This knuckle joins a folding antenna whip to its plug: it turns on a brass stem and carries the tilt pivot. From its base plane, the stem is 4.94 mm across and 10.3 mm high, with a 4.5 mm neck from 1.2 to 3.5 mm, an O-ring (3.5 x 1 mm) centred at 5.15 mm, and above 6.8 mm a 3 mm core with one 15 degree key of 2.4 mm radius. The whip's fork has cheeks 5.5 mm apart, a pivot at 17.7 mm, toes down to 12.7 mm, and a 0.25 mm detent ridge in each cheek from 1.6 mm radius outward. Two 1.5 mm rivets end 0.6 mm from the axis, each with a 5 mm spring washer pressing outward, and a 1 mm lead passes between them. The whip should click at 0, 43 and 90 degrees, and swivel about 320 degrees between stops. A 5 N knock acts 83.7 mm above the pivot. 5,000 a year; the mould allows slides but no collapsing core.

Snapping on and clicking both need a springy, slippery plastic, hence moulded acetal.

The 5.04 mm bore has two opposed catches of 4.56 mm diameter, reaching 0.19 mm under the stem's edge. They are ramped and only 0.24 mm high so that they strip off the core. Each spans 50 degrees, which lets the wall spring oval; the strain, estimated at 4.7%, needs a trial. A 25 degree rib meets the key at 160 degrees each way.

Above the 12 mm body, a 5.4 mm wide tongue is split into two ears, 1.5 mm thick at the root. The slot passes the lead and takes the washers. Grooves 0.2 mm deep at the three angles let the ears rest unbent. The tongue's flanks, 2.6 mm from the pivot, are the tilt stops.

The knock bends both ear roots: 5 x 89.4 / 14.9 mm³ = 30 MPa, against about 65 for acetal. The small root fillets and stop rib need trials.

The model, in FreeCAD:

```python
"""Lower knuckle."""

from math import cos, radians, tan
import FreeCAD as App
import Part
from FreeCAD import Vector

DRAFT = 0.6  # on the moulded walls
SLOPE = tan(radians(DRAFT))
STEM_D = 4.94
STEM_L = 10.3
END_PLAY = 0.2
LEAD_IN = 0.3
NECK_Z = 1.2
NECK_L = 2.3
CATCH_D = 4.56
CATCH_ANGLE = 50
SWIVEL_PLAY = 0.1
SWIVEL_FLOAT = 0.1
CATCH_AT = 45  # keeps the catches, and the wall that stretches between them, off the knit line opposite the gate
KEY_Z = 6.8
STOP_RIB_R = 1.8
STOP_RIB_ANGLE = 25
KNUCKLE_D, LOWER_L, EDGE_R, PIVOT_H, TONGUE_W, TONGUE_R, TONGUE_FOOT = 9.3, 12, 0.3, 5.7, 5.4, 2.6, 5.45
EAR_T = 1.5
ROOF_HOLE = 2
HINGE_PLAY = 0.1
DETENT, RIDGE_CREST, RIDGE_FLANK, RIDGE_FROM = 0.2, 0.2, 40, 1.6
RIVET_HOLE = 1.6
TILT, FOLD = 43, 90

ORIGIN = Vector(0, 0, 0)
Y_AXIS = Vector(0, 1, 0)
Z_AXIS = Vector(0, 0, 1)


def polygon_face(points):
    """The flat face inside a closed polygon."""
    return Part.Face(Part.makePolygon(points + points[:1]))


def ridges():
    """The pair of detent ridges, radial from the pivot along +Z."""
    height = DETENT + HINGE_PLAY
    spread = 2 * height / tan(radians(RIDGE_FLANK))
    crest_y = DETENT - TONGUE_W / 2
    sections = []
    for y, grow in (crest_y, 0), (crest_y - height, spread):
        x = (RIDGE_CREST + grow) / 2
        low = RIDGE_FROM - grow / 2
        high = RIDGE_FROM + TONGUE_R + grow / 2
        sections.append(Part.makePolygon([
            Vector(-x, y, low), Vector(x, y, low), Vector(x, y, high), Vector(-x, y, high), Vector(-x, y, low)
        ]))
    ridge = Part.makeLoft(sections, True, True)
    return Part.makeCompound([ridge, ridge.mirror(ORIGIN, Y_AXIS)])


def stem_room():
    """The bore for the stem, less the catches and the stop rib."""
    catch, bore, roof, barb = CATCH_D / 2, (STEM_D + SWIVEL_PLAY) / 2, STEM_L + SWIVEL_FLOAT, NECK_Z + NECK_L - SWIVEL_FLOAT / 2
    room = polygon_face([
        Vector(0, 0, 0),
        Vector(bore + LEAD_IN, 0, 0),
        Vector(bore, 0, 1.5 * LEAD_IN),
        Vector(bore, 0, KEY_Z),
        Vector(bore - (roof - KEY_Z) * SLOPE, 0, roof),
        Vector(0, 0, roof),
    ]).revolve(ORIGIN, Z_AXIS, 360)
    hook = polygon_face([
        Vector(STEM_D, 0, NECK_Z),
        Vector(bore, 0, NECK_Z),
        Vector(catch, 0, NECK_Z + 2 * LEAD_IN),
        Vector(catch, 0, barb + catch - bore),
        Vector(bore, 0, barb),
        Vector(STEM_D, 0, barb),
    ]).revolve(ORIGIN, Z_AXIS, CATCH_ANGLE)
    for middle in CATCH_AT, CATCH_AT + 180:
        room = room.cut(hook.rotated(ORIGIN, Z_AXIS, middle - CATCH_ANGLE / 2))

    # The stop rib hangs from the roof and narrows downwards by the draft
    flare = tan(radians(STOP_RIB_ANGLE / 2))
    outlines = []
    for z in roof, KEY_Z + END_PLAY:
        inset = (roof - z) * SLOPE
        side_inset = inset / cos(radians(STOP_RIB_ANGLE / 2))
        inner, outer = STOP_RIB_R + inset, 2 * bore
        inner_y, outer_y = inner * flare - side_inset, outer * flare - side_inset
        outlines.append([
            Vector(inner, -inner_y, z), Vector(outer, -outer_y, z), Vector(outer, outer_y, z), Vector(inner, inner_y, z)
        ])
    root, tip = outlines
    faces = [polygon_face(root), polygon_face(tip)]
    for i in range(4):
        faces.append(polygon_face([root[i - 1], root[i], tip[i], tip[i - 1]]))
    rib = Part.Solid(Part.Shell(faces))
    return room.cut(rib)


pivot = LOWER_L + PIVOT_H
knuckle = Part.makeCone(KNUCKLE_D / 2 + LOWER_L * SLOPE, KNUCKLE_D / 2, LOWER_L)
knuckle = knuckle.makeFillet(EDGE_R, [e for e in knuckle.Edges if isinstance(e.Curve, Part.Circle)])

# Tongue: its flanks are the stops, and the lead bends in the slot between its ears
side = -TONGUE_W / 2
flanks = Part.makePolygon([
    Vector(-TONGUE_R, side, pivot),
    Vector(-TONGUE_FOOT / 2, side, LOWER_L),
    Vector(TONGUE_FOOT / 2, side, LOWER_L),
    Vector(TONGUE_R, side, pivot),
])
tip_arc = Part.Arc(
    Vector(TONGUE_R, side, pivot), Vector(0, side, pivot + TONGUE_R), Vector(-TONGUE_R, side, pivot)
).toShape()
tongue = Part.Face(Part.Wire(flanks.Edges + [tip_arc])).extrude(Vector(0, TONGUE_W, 0))
slot_h = PIVOT_H + TONGUE_W
slot_y = TONGUE_W / 2 - EAR_T
slot_top_y = slot_y + slot_h * SLOPE
slot = polygon_face([
    Vector(-KNUCKLE_D / 2, -slot_y, LOWER_L),
    Vector(-KNUCKLE_D / 2, slot_y, LOWER_L),
    Vector(-KNUCKLE_D / 2, slot_top_y, LOWER_L + slot_h),
    Vector(-KNUCKLE_D / 2, -slot_top_y, LOWER_L + slot_h),
]).extrude(Vector(KNUCKLE_D, 0, 0))
knuckle = knuckle.fuse(tongue.cut(slot)).removeSplitter()
ear_feet = [
    e for e in knuckle.Edges
    if isinstance(e.Curve, Part.Line) and all(abs(v.Z - LOWER_L) < 1e-5 for v in e.Vertexes)
]
knuckle = knuckle.makeFillet(EDGE_R, ear_feet)

knuckle = knuckle.cut(stem_room())
knuckle = knuckle.cut(Part.makeCylinder(ROOF_HOLE / 2, pivot))
knuckle = knuckle.cut(
    Part.makeCylinder(RIVET_HOLE / 2, 2 * TONGUE_W, Vector(0, -TONGUE_W, pivot), Y_AXIS)
)

# Grooves for straight, half and fully folded
for angle in (0, TILT, FOLD):
    knuckle = knuckle.cut(ridges().rotated(ORIGIN, Y_AXIS, angle).translated(Vector(0, 0, pivot)))

result = knuckle.removeSplitter()
Part.show(result)
```
